Two round keys sit side by side on top of a robot vacuum. This piece frames them, keeps them from falling out and lets a status lamp show. Heights are from the plate that it stands on.

- Keys: 42 mm apart, 21 mm in diameter, tops at 5.6. Each has a 23.8 mm flange from 0.8 to 2.6 and moves down 0.4.
- Cover above: an opening 28.2 mm wide with round ends centred on the keys. Its underside is at 3.5 and its top at 6; the frame should be flush with it.
- Lamp: shines up through a 4 mm hole in the plate, midway between the keys.
- A flat object pushed across the top must not press a key.
- Fingers, dust and damp cloths reach it.
- Needed: 60,000 a year.

The cover can hold this piece down, so it needs no screws. A flange 31 mm wide stands on the plate and ends at 3.5 mm, under the cover. Above it a 28 mm stadium fills the opening, flush at 6 mm.

The keys go in from below. Their holes are 21.5 mm, smaller than the 23.8 mm flanges, so the keys stay captive with 0.25 mm of play a side. The underside is hollowed to 3 mm above the plate, 0.4 clear of the flanges.

The top is dished by 1.1 mm with sloping sides. The keys then stand 0.7 mm above the dish, where a finger finds them, yet 0.4 mm below the outer edge, which keeps flat objects off. A 1.6 mm hole in the middle shows the lamp as a point.

All of it draws straight up and down, so a plain two-plate mould in ABS makes it.

CAD program (CadQuery, mm):

```python
"""Key bezel, drawn in its place on the robot: the plate that it stands on is at z = 76, and x = y = 0 is the robot's centre."""

import cadquery as cq

WALL = 2.5
DRAFT = 1.0
PLATE_Z = 76.0
DECK_Z = 82.0
KEY_Y, KEY_D, BEZEL_W = (-120.0, -78.0), 21.0, 28.0
KEY_MID = sum(KEY_Y) / 2


def key_stadium(width, z):
    return cq.Workplane("XY", origin=(0, KEY_MID, z)).slot2D(KEY_Y[1] - KEY_Y[0] + width, width, 90)


under = DECK_Z - WALL
height = DECK_Z - PLATE_Z

body = key_stadium(BEZEL_W + 3, PLATE_Z).extrude(under - PLATE_Z, taper=DRAFT)
body = body.union(key_stadium(BEZEL_W, under).extrude(WALL))
body = body.cut(key_stadium(BEZEL_W - 1.4, DECK_Z).extrude(-1.1, taper=50))
body = body.cut(key_stadium(BEZEL_W - 2, PLATE_Z).extrude(height - 3, taper=DRAFT))

holes = (
    cq.Workplane("XY", origin=(0, 0, PLATE_Z))
    .pushPoints([(0, y) for y in KEY_Y])
    .circle((KEY_D + 0.5) / 2)
    .extrude(height)
)
pinhole = cq.Workplane("XY", origin=(0, KEY_MID, PLATE_Z)).circle(1.6 / 2).extrude(height)

result = body.cut(holes).cut(pinhole)
```
